An encoder lead leaves a motor through a small metal box that is split on the lead's own axis and closed by a lid. Design the seal for that split, for IP65 in oil mist. Box and lid are 30 x 21 mm with 2 mm corners, and close to 0.8 mm apart on four 4 mm bosses at ±11.3 mm across and ±6.9 mm along from the middle. The 6 mm lead comes in through the middle of one long side, where box and lid together form a round seat 8.2 mm across. Starting 3 mm inside, the lead carries a block 12 mm wide, which lies partly in the box and partly in the lid. 12,000 boxes are built yearly.

The lead lies in the joint itself, so a flat gasket and a separate bush would meet in a corner that leaks. I mould them as one piece in NBR, for the oil.

The frame is 1 mm thick and is squeezed to 0.8 mm. The bush sits centred on the frame's thickness, 8.6 mm across and 3 mm long with a 6 mm bore, and the 8.2 mm seat presses it onto the jacket from above and below.

The opening is 16 x 16 mm, which lets the 12 mm block and the wires pass through the joint. It leaves strips of 7 mm at the sides, where the bosses stand in 4.2 mm holes, and 2.5 mm at the front and back. As the piece is the same above and below the lead's axis, it can go in either way up.

The model, in FreeCAD:

```python
"""Box seal. Gasket and lead bush in one; z = 0 is the lead's axis."""

import FreeCAD as App
import Part
from FreeCAD import Vector

GASKET_T = 1
BUSH_D = 8.6
LID_STOP_D = 4
STOP_PLAY = 0.1
BUSH_LENGTH = 3
BOX_W = 30
BOX_LENGTH = 21
BOX_R = 2
BOX_WALL = 2.5
BOX_ROOM_W = 16
LID_SCREWS = [(x, y) for y in (-6.9, 6.9) for x in (-11.3, 11.3)]
LEAD_D = 6


def rounded_plate(width, length, radius):
    plate = Part.makeBox(width, length, GASKET_T, Vector(-width / 2, -length / 2, -GASKET_T / 2))
    corners = [e for e in plate.Edges if e.BoundBox.ZLength > GASKET_T / 2]
    return plate.makeFillet(radius, corners)


seal = rounded_plate(BOX_W, BOX_LENGTH, BOX_R)
seal = seal.cut(rounded_plate(BOX_ROOM_W, BOX_LENGTH - 2 * BOX_WALL, 1.5))
for x, y in LID_SCREWS:
    seal = seal.cut(Part.makeCylinder(LID_STOP_D / 2 + STOP_PLAY, GASKET_T, Vector(x, y, -GASKET_T / 2)))

front = Vector(0, -BOX_LENGTH / 2, 0)
bush = Part.makeCylinder(BUSH_D / 2, BUSH_LENGTH, front, Vector(0, 1, 0))
lead = Part.makeCylinder(LEAD_D / 2, BUSH_LENGTH, front, Vector(0, 1, 0))
seal = seal.fuse(bush).removeSplitter().cut(lead)

result = seal.removeSplitter()
Part.show(result)
```
